The probe head is screwed to this part, which rolls ±3.6° at the end of an arm so that all tips touch together. Datum: the roll axis at the arm's end face; x forward, y left, z up.

- Probe: two M2.5 screws at x = 11.5, y = ±4.75, on a seat at z = 6.7.
- Pivot: a 5 mm pin reaching x = 15.5, with a 0.5 mm washer at the arm. The bush has a 6.5 mm body and an 8.5 x 1 mm flange; 10 mm disc springs and a screw close the end.
- Lift: a 5 mm lever pin comes in from the left as far as y = 14, and crosses below an M3 screw at x = 4.3, y = 16.5, whose tip is at z = 1.2.
- Return: a spring 8.6 mm across pushes down at x = −5.5, y = 10.7, with 63 N level and 72 N at worst. The arm has a slot there, 12.2 mm wide and ending round at x = −11.6, from z = −6 to −0.9.

The cable pulls 15 N sideways, 20 mm above the seat. 300 a year.

The cable's moment is 15 × 26.7 = 400 N mm and the spring's 63 × 10.7 = 670 N mm, so the mount stays down on the lever's pin. The part has to give both a firm hold.

I mill it from 6061-T6 and hard anodise it. The body is 12.7 mm high, runs from 0.6 to 17.5 mm ahead of the arm, and narrows toward the front.

The spring acts behind the arm's end face, so a tongue 10.6 mm wide and 3.5 mm thick reaches back into the arm's slot. A 2.3 mm pocket keeps the spring in place. At the worst 72 N the tongue sees roughly 30 MPa, far below yield.

For the lever's pin, the left edge is cut away from below over 6.9 mm, which leaves a roof 4.5 mm thick to hold the M3 screw. The bush is pressed into a 6.5 mm bore, and a 10.4 mm counterbore in front hides springs and screw head. The two M2.5 threads pass on either side of that bore.

CAD program (CadQuery, mm):

```python
"""Probe mount. The roll axis is x."""

import cadquery as cq

LEAD_IN = 0.3  # chamfer at the mouth of the bush's bore
WASHER_T = 0.5
BUSH_FLANGE_T = 1
BUSH_PROUD = 0.1  # of the aluminium round it, so that the thrust is taken on bronze
WEB_T = 12.7
PIVOT_L, PIVOT_DEPTH = 24, 8.5
PIVOT_ROOM = 10.4
PIVOT_SPRING_ROOM = 1.8
PIVOT_BUSH_D = 6.5
PIVOT_FLANGE_ROOM = 8.8
PIVOT_END, PIVOT_GAP, PIVOT_BUSH_SEAT = PIVOT_L - PIVOT_DEPTH, WASHER_T + BUSH_PROUD, WASHER_T + BUSH_FLANGE_T  # out from the arm
PIVOT_BUSH_END = PIVOT_END - PIVOT_SPRING_ROOM
PIVOT_FLOOR = PIVOT_BUSH_END - BUSH_PROUD
ROLL_AXIS = (39.9, 6)  # on the arm's end face
MOUNT_L, MOUNT_TIP, MOUNT_RIGHT, MOUNT_LEFT = 17.5, 7, 19, 20.5
MOUNT_TOP = WEB_T - ROLL_AXIS[1]
PROBE_SCREW_D = 2.5
PROBE_HOLES_AT = 11.5
PROBE_HOLE_PITCH = 9.5
PROBE_SCREW_HOLD = 3.5
CONTACT_AT = (4.3, 16.5)
CONTACT_SCREW_D = 3
NOTCH_ROOF = 4.5
TONGUE_L = 10.8
TONGUE_W = 10.6
TONGUE_T = 3.5
TONGUE_ROOT = 1.3
TONGUE_Y, SPRING_AT, SPRING_POCKET_D, SPRING_SEAT = 10.7, -5.5, 9, 2.3
NOTCH_FROM, NOTCH_W = 13.6, 7  # room under the mount screw for the lever's nose pin
SCREWS = {2: (0.4, 2.4, 4.2, 3.8, 1.5), 2.5: (0.45, 2.9, 5, 4.5, 2), 3: (0.5, 3.4, 6, 5.5, 2.5), 4: (0.7, 4.5, 7.5, 7, 3)}
SIDES = (-1, 1)


def tap_depths(d, hold):
    """Thread and core hole for a screw that enters by hold."""
    pitch = SCREWS[d][0]
    return hold + 1.5 * pitch, hold + 3.5 * pitch


def tap(d, hold):
    """A tapped hole, down from the origin, with the drill's point at its end."""
    thread_depth, core_depth = tap_depths(d, hold)
    core_d = d - SCREWS[d][0]
    return (
        cq.Workplane("XZ")
        .polyline([
            (0, 0),
            (d / 2, 0),
            (d / 2, -thread_depth),
            (core_d / 2, -thread_depth),
            (core_d / 2, -core_depth),
            (0, -core_depth - 0.3 * core_d),
        ])
        .close()
        .revolve(360, (0, 0, 0), (0, 1, 0))
    )


MOUNT_OUTLINE = [(PIVOT_GAP, -MOUNT_RIGHT), (PIVOT_GAP + 0.5, -MOUNT_RIGHT), (MOUNT_L, -MOUNT_TIP), (MOUNT_L, MOUNT_TIP),
                 (CONTACT_AT[0], MOUNT_LEFT), (PIVOT_GAP, MOUNT_LEFT)]


def pivot_bush_seat(outer_face):
    """The bore of a pivot's bush, with room for its flange on the arm's side, and for springs and screw head outside."""
    flange_from = PIVOT_BUSH_SEAT - BUSH_FLANGE_T
    return (
        cq.Workplane("XY")
        .polyline([
            (flange_from, 0),
            (flange_from, PIVOT_FLANGE_ROOM / 2),
            (PIVOT_BUSH_SEAT, PIVOT_FLANGE_ROOM / 2),
            (PIVOT_BUSH_SEAT, PIVOT_BUSH_D / 2 + LEAD_IN),
            (PIVOT_BUSH_SEAT + LEAD_IN, PIVOT_BUSH_D / 2),
            (PIVOT_FLOOR, PIVOT_BUSH_D / 2),
            (PIVOT_FLOOR, PIVOT_ROOM / 2),
            (outer_face, PIVOT_ROOM / 2),
            (outer_face, 0),
        ])
        .close()
        .revolve(360, (0, 0, 0), (1, 0, 0))
    )


mount = cq.Workplane("XY", origin=(0, 0, -ROLL_AXIS[1])).polyline(MOUNT_OUTLINE).close().extrude(WEB_T)

# the tongue that the spring presses down
tongue = (
    cq.Workplane("XY", origin=((TONGUE_W - TONGUE_L) / 2, TONGUE_Y, -ROLL_AXIS[1]))
    .slot2D(TONGUE_L + TONGUE_W, TONGUE_W)
    .extrude(TONGUE_T)
)
mount = mount.union(tongue)
mount = (
    mount.edges("|Z")
    .edges(cq.selectors.NearestToPointSelector((PIVOT_GAP, TONGUE_Y - TONGUE_W / 2, TONGUE_T / 2 - ROLL_AXIS[1])))
    .fillet(TONGUE_ROOT)
)

spring_pocket = (
    cq.Workplane("XY", origin=(SPRING_AT, TONGUE_Y, TONGUE_T - ROLL_AXIS[1]))
    .circle(SPRING_POCKET_D / 2)
    .extrude(-SPRING_SEAT)
)
notch = (
    cq.Workplane("XY", origin=(PIVOT_GAP + MOUNT_L / 2, NOTCH_FROM + NOTCH_W / 2, -ROLL_AXIS[1]))
    .slot2D(MOUNT_L + NOTCH_W, NOTCH_W)
    .extrude(WEB_T - NOTCH_ROOF)
)
contact_hole = (
    cq.Workplane("XY", origin=(*CONTACT_AT, MOUNT_TOP))
    .circle(CONTACT_SCREW_D / 2)
    .extrude(-NOTCH_ROOF)
)
mount = mount.cut(spring_pocket).cut(notch).cut(pivot_bush_seat(MOUNT_L)).cut(contact_hole)

for side in SIDES:
    probe_hole = tap(PROBE_SCREW_D, PROBE_SCREW_HOLD)
    mount = mount.cut(probe_hole.translate((PROBE_HOLES_AT, side * PROBE_HOLE_PITCH / 2, MOUNT_TOP)))

result = mount
```
